This part joins a robot's upper arm tube to the shoulder joint's port. Put z = 0 on the port's face, with the tube toward +z.

The port has a 112 mm bore, 11 mm deep, and ten M6 threads, 11 mm long, on radius 64, at 18° and every 36°, the first moved on to 23°. A locking screw with a 4 mm dog comes in radially at 0°, z = -4.5, as far as radius 52. The tube is 108 mm outside and 100 mm inside, bored out to 101 mm for the first 26 mm. Its end stands at z = 7, and it has holes for two 4 mm cross pins at 0° and 180°, 12 mm from that end. A rubber band, 7 mm wide and 151 mm outside, will cover the rim. Power and bus wires pass through the middle.

A brake stop bends the joint with 444 N m. The arm must come apart here for service. Volume: 1000 a year.

The bolt circle lies outside the tube: a screw head on radius 64 starts at 59, and the tube ends at 54. So plain M6 screws can be reached along the tube.

A disc 147 mm across and 7 mm thick carries them. Counterbores 2 mm deep leave 5 mm under the heads, so an M6 x 16 fills the port's 11 mm of thread. The brake stop pulls the worst screw with 2 x 444 000/(10 x 64) = 1.4 kN.

On one side a pilot of 111.9 mm, 8 mm long, centres the joint. On the other a spigot of 100.8 mm goes 25 mm into the tube and leaves 0.1 mm all round for epoxy. The cross pins hold the angle while it sets and back up the bond. Their holes and the dog's lie in one plane, so one jig can ream them.

It is turned from 6061-T6 and drilled. The 94 mm bore is for the wires.

The model, in CadQuery:

```python
"""Shoulder flange."""

import math
import cadquery as cq

PRESS = 0.02
CLOSE = 0.02
SLIP = 0.05
LEAD_IN = 0.4
CLEARANCE = {3: 3.4, 4: 4.5, 5: 5.5, 6: 6.6, 8: 9}
COUNTERBORE = {3: 6, 4: 7.5, 5: 9.5, 6: 11}
LARGE_RING = dict(m=6, n=10, r=64, bore=112, play=2 * SLIP, pilot=8, dog=4, setback=4.5)
ODD_BOLT = 5  # one bolt stands so many degrees out of step, so a link goes on one way only
DOG_HOLE = 14
UPPER_TUBE_D = 108
UPPER_TUBE_WALL = 4
SHOULDER_FLANGE, SHOULDER_FLANGE_R = 7, 73.5
SHOULDER_SINK = 2
SPIGOT = 25
SPIGOT_WALL = 3
EPOXY = 0.1
TUBE_SKIM = 0.5  # each end of a tube is faced, and bored by so much a side
TUBE_PIN, TUBE_PIN_Z = (4, 8), 12  # two flush cross pins clock each flange while its epoxy sets, and back the bond up


def polar(r, angle):
    return r * math.cos(math.radians(angle)), r * math.sin(math.radians(angle))


def ring_angles(ring):
    return [(k + 0.5) * 360 / ring["n"] + ODD_BOLT * (k == 0) for k in range(ring["n"])]


def ring_points(ring):
    return [polar(ring["r"], angle) for angle in ring_angles(ring)]


def spigot_r(d, wall):
    return d / 2 - wall + TUBE_SKIM - EPOXY


def shoulder_flange_profile():
    pilot, spigot, end = (LARGE_RING["bore"] - LARGE_RING["play"]) / 2, spigot_r(UPPER_TUBE_D, UPPER_TUBE_WALL), SHOULDER_FLANGE + SPIGOT
    bore = round(spigot - SPIGOT_WALL)
    bottom = -LARGE_RING["pilot"]
    return [
        (bore, bottom + LEAD_IN), (bore + LEAD_IN, bottom),
        (pilot - LEAD_IN, bottom), (pilot, bottom + LEAD_IN),
        (pilot, 0), (SHOULDER_FLANGE_R, 0),
        (SHOULDER_FLANGE_R, SHOULDER_FLANGE - LEAD_IN), (SHOULDER_FLANGE_R - LEAD_IN, SHOULDER_FLANGE),
        (spigot, SHOULDER_FLANGE),
        (spigot, end - 1), (spigot - 1, end),
        (bore + LEAD_IN, end), (bore, end - LEAD_IN),
    ]


flange = (
    cq.Workplane("XZ")
    .polyline(shoulder_flange_profile())
    .close()
    .revolve(360, (0, 0, 0), (0, 1, 0))
)

flange = (
    flange.copyWorkplane(cq.Workplane("XY", origin=(0, 0, SHOULDER_FLANGE)))
    .pushPoints(ring_points(LARGE_RING))
    .cboreHole(CLEARANCE[LARGE_RING["m"]], COUNTERBORE[LARGE_RING["m"]], SHOULDER_SINK)
)

# The dog's hole and the cross pins' are reamed in one jig, in one plane.
dog_hole = (
    cq.Workplane("YZ", origin=(LARGE_RING["bore"] / 2, 0, -LARGE_RING["setback"]))
    .circle((LARGE_RING["dog"] + CLOSE) / 2)
    .extrude(-DOG_HOLE)
)
pin_holes = (
    cq.Workplane("YZ", origin=(0, 0, SHOULDER_FLANGE + TUBE_PIN_Z))
    .circle((TUBE_PIN[0] - PRESS) / 2)
    .extrude(UPPER_TUBE_D / 2, both=True)
)

result = flange.cut(dog_hole).cut(pin_holes)
```
